- Closes the rear of a 1 kW servo motor and carries the shaft's rear bearing, the encoder's mount and its cover.
- Datum: joint with the housing, on the axis; z points forward into the motor.
- Housing: bore 120 H7, sealed against immersion; outline 130 square, corners recessed to 42 from the centre lines. M6 bolts at (−57.5, 35.5), (35.5, 57.5), (57.5, −35.5), (−35.5, −57.5); a 4 mm dowel stands out at (35.5, −57.5).
- Bearing sleeve: steel, 46.09 across, z −1.9 to 12.1. A wave washer behind the bearing pushes with 70 N. Radial load 321 N.
- A 17 mm shaft passes through.
- Live pins reach down to z 10.4, on radii 54.8 to 55.7; keep 3 mm away.
- Encoder mount: two M3 screws at x ±30.5, seats at z −10.
- Cover: joint at z −4, bore 74, 7 deep, sealed against immersion; four M4 on radius 45, at 45° to the axes.
- 8,000 yearly.

Seats on both sides, bosses and posts in one piece suit a die casting in A380, with 0.5 mm of stock where it is turned.

The rim is a 4 mm plate. A 119.98 spigot, 7 long, centres it in the housing and stops 3.4 mm short of the live pins. A 56 mm hub leaves 5 mm of metal round the sleeve. Eight ribs, 3.5 wide, tie hub to spigot, and the pockets between them keep the walls even for casting.

The sleeve's bore runs on to z −1.9 and ends in a floor, on which the wave washer rests. The hole behind it is 20 mm, which clears the shaft.

At the rear, a 73.9 spigot 6 long enters the cover. Both spigots have O-ring grooves. The M4 threads need more depth than the plate has, so 10 mm bosses back them. Two 8 mm posts bring the encoder's screws to z −10.

The part in CadQuery (millimetres):

```python
"""Rear bracket."""

import math
import cadquery as cq

FRAME = 130  # across the flats of flange, housing and rear bracket
DRAFT, CORE_DRAFT = 1, 3  # degrees, on the outside of die castings and in their pockets
STOCK = 0.5  # left on cast faces that are machined
LEAD_IN = 0.8  # chamfer of spigots and large bores
EDGE = 0.4  # chamfer of small seats
SPIGOT_PLAY = 0.02  # flange and rear bracket in the housing: the middle of g6, in H7 bores
COVER_PLAY = 0.1  # on the encoder cover's spigot, which only seals
PITCH = {2.5: 0.45, 3: 0.5, 4: 0.7, 6: 1, 8: 1.25}  # ISO metric coarse
CLEAR = {2.5: 2.9, 3: 3.4, 4: 4.5, 6: 6.6, 8: 9}  # ISO 273 medium
DRILL_POINT = 140
CORD_DEPTH = 1.15
CORD_WIDTH = 2.1
CORD_AT = 2
FLANGE_CORNER_D = 163
RIB = 3.5
REAR_BEARING = (17, 40, 12, 24.4)
LINER_PLAY = 0.05
REAR_LINER = (REAR_BEARING[1] + LINER_PLAY, 46, 14)
WAVE_HIGH = 1.9
NOTCH, NOTCH_BEVEL, NOTCH_R = 42, 6.5, 1.5  # the recessed corners
STATOR_OD = 120
BOLT_OUT, BOLT_SIDE = 57.5, 35.5
BOLTS = [(-BOLT_OUT, BOLT_SIDE), (BOLT_SIDE, BOLT_OUT), (BOLT_OUT, -BOLT_SIDE), (-BOLT_SIDE, -BOLT_OUT)]  # one to a face
DOWEL_AT = (BOLT_SIDE, -BOLT_OUT)
DOWEL_HOLE = 4.4
BRACKET_T = 4
BRACKET_SPIGOT, BRACKET_HUB_D, BRACKET_HOLE = 7, 56, 20
BRACKET_RIBS, BRACKET_POCKET, BRACKET_RIB_TOP, BRACKET_BOSS_D = 8, (29, 54.5), 5, 10
BRACKET_HUB_TOP = REAR_LINER[2] - WAVE_HIGH
BRACKET_BACK = -5.5  # behind the wave washer's seat
COVER_SPIGOT_D, COVER_SPIGOT_BORE, COVER_SPIGOT_L = 74, 65, 6
POST_D = 8  # carries the flexure, the spring strip on which the encoder is mounted
COVER_THREAD, FLEXURE_THREAD = 7.2, 6.6  # tapped depths
COVER_SCREW_R = 45
FLEXURE_OUTER_R = 30.5


def polar(r, angle):
    return r * math.cos(math.radians(angle)), r * math.sin(math.radians(angle))


def turned(points):
    """A section of (radius, z) points, revolved about z."""
    return cq.Workplane("XZ").polyline(points).close().revolve(360, (0, 0, 0), (0, 1, 0))


def cord_groove(d, shoulder, way):
    """The O-ring groove of a spigot that runs from its shoulder along way."""
    r, near, far = d / 2, shoulder + way * CORD_AT, shoulder + way * (CORD_AT + CORD_WIDTH)
    return [(r, near), (r - CORD_DEPTH, near), (r - CORD_DEPTH, far), (r, far)]


def drill_depth(d, thread):
    """Full depth of the core hole under a thread."""
    return thread + 2 * PITCH[d]


def core_hole(d):
    return round(d - PITCH[d] + 0.001, 1)


def point_length(d):
    return d / 2 / math.tan(math.radians(DRILL_POINT / 2))


def tapped(d, thread):
    """A blind tapped hole from z = 0 up, with the drill's point."""
    core, depth = core_hole(d), drill_depth(d, thread)
    return turned([(0, 0), (d / 2, 0), (d / 2, thread), (core / 2, thread), (core / 2, depth), (0, depth + point_length(core))])


def sector_outline(radii, count, z, inset):
    """The rounded outline of a pocket between radial ribs, at height z and drawn in by inset."""
    spread, corner = 180 / count, 3
    inner, outer, r = radii[0] + inset, radii[1] - inset, corner - inset
    side = spread + 90  # direction square to the rib

    def corner_arc(centre_r, towards_wall):
        """Points on the rib, halfway and on the round wall."""
        angle = spread - math.degrees(math.asin((RIB / 2 + corner) / centre_r))
        x, y = polar(centre_r, angle)
        wall = angle + towards_wall
        return [(x + dx, y + dy) for dx, dy in (polar(r, a) for a in (side, (side + wall) / 2, wall))]

    def mirrored(point):
        return point[0], -point[1]

    in_rib, in_mid, in_wall = corner_arc(radii[0] + corner, 180)
    out_rib, out_mid, out_wall = corner_arc(radii[1] - corner, 0)
    return (
        cq.Workplane("XY", origin=(0, 0, z))
        .moveTo(*mirrored(in_rib))
        .lineTo(*mirrored(out_rib))
        .threePointArc(mirrored(out_mid), mirrored(out_wall))
        .threePointArc((outer, 0), out_wall)
        .threePointArc(out_mid, out_rib)
        .lineTo(*in_rib)
        .threePointArc(in_mid, in_wall)
        .threePointArc((inner, 0), mirrored(in_wall))
        .threePointArc(mirrored(in_mid), mirrored(in_rib))
        .close()
        .val()
    )


def sector_pocket(radii, count, z, depth):
    """One of count cored pockets between radial ribs, sunk from z; its middle lies on +x."""
    floor = sector_outline(radii, count, z - depth, depth * math.tan(math.radians(CORE_DRAFT)))
    mouth = sector_outline(radii, count, z, 0)
    return cq.Workplane(obj=cq.Solid.makeLoft([floor, mouth], True)).faces("<Z").edges().fillet(1.2)


SWING = FLANGE_CORNER_D / 2 + 1


def body_outline():
    """The square with its four recessed corners, which housing and bracket share."""
    corner = [(FRAME / 2, NOTCH), (NOTCH + NOTCH_BEVEL, NOTCH), (NOTCH, NOTCH + NOTCH_BEVEL), (NOTCH, FRAME / 2)]
    points = []
    for _ in range(4):
        points += corner
        corner = [(-y, x) for x, y in corner]
    return cq.Sketch().polygon(points + points[:1]).vertices().fillet(NOTCH_R)


REAR_SPIGOT_R, COVER_SPIGOT_R = (STATOR_OD - SPIGOT_PLAY) / 2, (COVER_SPIGOT_D - COVER_PLAY) / 2
POST_END = -BRACKET_T - COVER_SPIGOT_L
BRACKET_JOINT = [(REAR_SPIGOT_R - LEAD_IN, BRACKET_SPIGOT), (REAR_SPIGOT_R, BRACKET_SPIGOT - LEAD_IN), (REAR_SPIGOT_R, 0), (SWING, 0)]
BRACKET_COVER_SEAT = [(COVER_SPIGOT_R - LEAD_IN, POST_END), (COVER_SPIGOT_R, POST_END + LEAD_IN), (COVER_SPIGOT_R, -BRACKET_T), (SWING, -BRACKET_T)]
BRACKET_GROOVES = cord_groove(STATOR_OD, 0, 1), cord_groove(COVER_SPIGOT_D, -BRACKET_T, -1)
BRACKET_BORE = [(REAR_LINER[1] / 2 + EDGE, BRACKET_HUB_TOP), (REAR_LINER[1] / 2, BRACKET_HUB_TOP - EDGE), (REAR_LINER[1] / 2, -WAVE_HIGH),
                (BRACKET_HOLE / 2, -WAVE_HIGH)]
COVER_SCREWS = [polar(COVER_SCREW_R, 45 + 90 * k) for k in range(4)]
POSTS = [(FLEXURE_OUTER_R, 0), (-FLEXURE_OUTER_R, 0)]


def bracket_casting():
    """The die casting with its stock; the die parts at the joint with the housing."""
    top, back, end = BRACKET_HUB_TOP + STOCK, -BRACKET_T - STOCK, POST_END - STOCK
    hub, spigot, seat, ring = BRACKET_HUB_D / 2, STATOR_OD / 2 + STOCK, COVER_SPIGOT_D / 2 + STOCK, COVER_SPIGOT_BORE / 2
    casting = (
        cq.Workplane("XY", origin=(0, 0, STOCK))
        .placeSketch(body_outline())
        .extrude(back - STOCK, taper=2 * DRAFT)
    )
    casting = casting.union(turned([
        (0, top), (hub - 0.2, top), (hub, BRACKET_RIB_TOP), (BRACKET_POCKET[1] + 0.3, BRACKET_RIB_TOP), (BRACKET_POCKET[1] + 0.5, BRACKET_SPIGOT),
        (spigot, BRACKET_SPIGOT), (spigot + 0.2, STOCK), (seat + 0.2, STOCK), (seat + 0.2, back), (seat, end), (ring + 0.3, end), (ring, BRACKET_BACK), (0, BRACKET_BACK),
    ]))
    pocket = sector_pocket(BRACKET_POCKET, BRACKET_RIBS, BRACKET_RIB_TOP, BRACKET_RIB_TOP)
    for k in range(BRACKET_RIBS):
        casting = casting.cut(pocket.rotate((0, 0, 0), (0, 0, 1), (k + 0.5) * 360 / BRACKET_RIBS))
    bosses = cq.Workplane("XY").pushPoints(COVER_SCREWS).circle(BRACKET_BOSS_D / 2).extrude(BRACKET_SPIGOT, taper=2 * DRAFT)
    posts = (
        cq.Workplane("XY", origin=(0, 0, BRACKET_BACK))
        .pushPoints(POSTS)
        .circle(POST_D / 2)
        .extrude(end - BRACKET_BACK, taper=CORE_DRAFT)
    )
    liner, hole = REAR_LINER[1] / 2 - STOCK, BRACKET_HOLE / 2 - STOCK
    bore = turned([(0, top), (liner + 0.2, top), (liner - 0.4, STOCK - WAVE_HIGH), (hole, STOCK - WAVE_HIGH), (hole - 0.3, BRACKET_BACK), (0, BRACKET_BACK)])
    return casting.union(bosses).union(posts).cut(bore)


bracket = bracket_casting().intersect(
    turned([(REAR_SPIGOT_R - LEAD_IN, BRACKET_HUB_TOP)] + BRACKET_JOINT + BRACKET_COVER_SEAT[::-1] + [(BRACKET_HOLE / 2, POST_END)] + BRACKET_BORE[::-1])
)
for groove in BRACKET_GROOVES:
    bracket = bracket.cut(turned(groove))
bracket = (
    bracket.copyWorkplane(cq.Workplane("XY"))
    .pushPoints(BOLTS)
    .hole(CLEAR[6])
    .pushPoints([DOWEL_AT])
    .hole(DOWEL_HOLE)
)
for places, z, hole in ((COVER_SCREWS, -BRACKET_T, tapped(4, COVER_THREAD)), (POSTS, POST_END, tapped(3, FLEXURE_THREAD))):
    for x, y in places:
        bracket = bracket.cut(hole.translate((x, y, z)))

result = bracket
```
